One of two brackets that join a desk robot's head to its hinge; this one is on the right. The datum is on the tilt axis, at the bracket's inner face. Up is along the face of the head, forward is out of the screen.
- It turns on a 7.9 mm spigot between two friction washers, 13 mm across, pressed together with 56 N. Both faces must be flat and smooth.
- A fixed 4 mm peg stands 13 mm vertically above the axis. The bracket must stop against it when the face leans back 12 degrees and 37 degrees.
- In the head, two 6 mm plastic bosses face forward, 15 mm behind the axis, 18.5 and 31.5 mm up and 9.5 mm outward. They take 2.9 mm screws from the front.
- Worst load: a hand at the head's rim puts 90 N on the stop, which is 1.15 N m about the axis.
- Indoor use, 20,000 a year.

A flat friction face and a foot square to it call for bent sheet. At this volume a progressive die pierces, trims, bends and cuts off the part. DC01 bends easily, and zinc plating keeps rust off the rubbing faces. Thickness is 1.52 mm with the plating.

The eye is 8.16 mm. Beside it a slot, 5 mm wide, follows the peg's path, and its ends meet the peg at 12 and 37 degrees, so no separate stops are needed. The slot can be straight: over 25 degrees the path bows by only 0.3 mm.

The foot turns outward with a 1.5 mm inside radius, 24 mm long and 15 wide, with two 3.2 mm holes. The worst load pulls the upper screw with about 60 N. At 6.5 mm from the bend, and over 12 mm of width, that bends the foot with about 85 MPa, below the steel's yield of at least 140.

The part in CadQuery (millimetres):

```python
"""Right tilt bracket. The origin is the brief's datum; x points up, y forward and z outward."""

import math
import cadquery as cq

BIG, SMALL = 2.9, 2.2  # thread-forming screws
CLEAR = {BIG: 3.2, SMALL: 2.5}
TILT_RANGE = (-3, 22)
SPIGOT = 8
PEG_R = 13
PEG_D = 4
BRACKET_T, BRACKET_BEND, BRACKET_EYE, BRACKET_BACK, BRACKET_SPAN, BRACKET_FOOT = 1.52, 1.5, 8, 15, (13, 37), 15
BRACKET_HOLES, TAB_R = [(18.5, 9.5), (31.5, 9.5)], 2
LEAN = 15


def polar(r, angle):
    return r * math.cos(math.radians(angle)), r * math.sin(math.radians(angle))


def stop_slot():
    """The centres of the slot's two rounded ends, and its width. The fixed peg meets these ends at the limits of the tilt."""
    a, b = (cq.Vector(*polar(PEG_R, LEAN + tilt)) for tilt in TILT_RANGE)
    play = (b - a).normalized() * 0.5
    return a + play, b - play, PEG_D + 1


def bracket_web():
    """The bracket's web, from its foot round the eye."""
    root, (a, b, wide) = -BRACKET_BACK + BRACKET_BEND + BRACKET_T, stop_slot()
    corners = [(BRACKET_SPAN[1], root + 4, 2), (PEG_R + 1, PEG_R + 2, 5), (-BRACKET_EYE, BRACKET_EYE - 1, 7), (-BRACKET_EYE, -BRACKET_EYE, 7), (BRACKET_SPAN[0], -BRACKET_EYE, 2)]
    outline = [(BRACKET_SPAN[1], root), *[corner[:2] for corner in corners], (BRACKET_SPAN[0], root)]
    web = cq.Workplane("XY").polyline(outline).close().extrude(BRACKET_T)
    for x, y, radius in corners:
        web = web.edges("|Z").edges(cq.selectors.NearestToPointSelector((x, y, BRACKET_T / 2))).fillet(radius)
    middle, along = (a + b) * 0.5, b - a
    return (
        web.pushPoints([(0, 0)])
        .circle(SPIGOT / 2 + 0.08)
        .cutBlind(BRACKET_T)
        .pushPoints([(middle.x, middle.y)])
        .slot2D(along.Length + wide, wide, math.degrees(math.atan2(along.y, along.x)))
        .cutBlind(BRACKET_T)
    )


heel = BRACKET_BEND + BRACKET_T
bend_y = heel - BRACKET_BACK
outer, inner = polar(heel, 225), polar(BRACKET_BEND, 225)
foot = (
    cq.Workplane("YZ", origin=(BRACKET_SPAN[0], 0, 0))
    .moveTo(-BRACKET_BACK, BRACKET_FOOT)
    .lineTo(-BRACKET_BACK, heel)
    .threePointArc((bend_y + outer[0], heel + outer[1]), (bend_y, 0))
    .lineTo(bend_y, BRACKET_T)
    .threePointArc((bend_y + inner[0], heel + inner[1]), (BRACKET_T - BRACKET_BACK, heel))
    .lineTo(BRACKET_T - BRACKET_BACK, BRACKET_FOOT)
    .close()
    .extrude(BRACKET_SPAN[1] - BRACKET_SPAN[0])
    .edges("|Y")
    .edges(">Z")
    .fillet(TAB_R)
)
holes = (
    cq.Workplane("XZ", origin=(0, -BRACKET_BACK, 0))
    .pushPoints(BRACKET_HOLES)
    .circle(CLEAR[BIG] / 2)
    .extrude(-BRACKET_T)
)

result = bracket_web().union(foot).cut(holes)
```
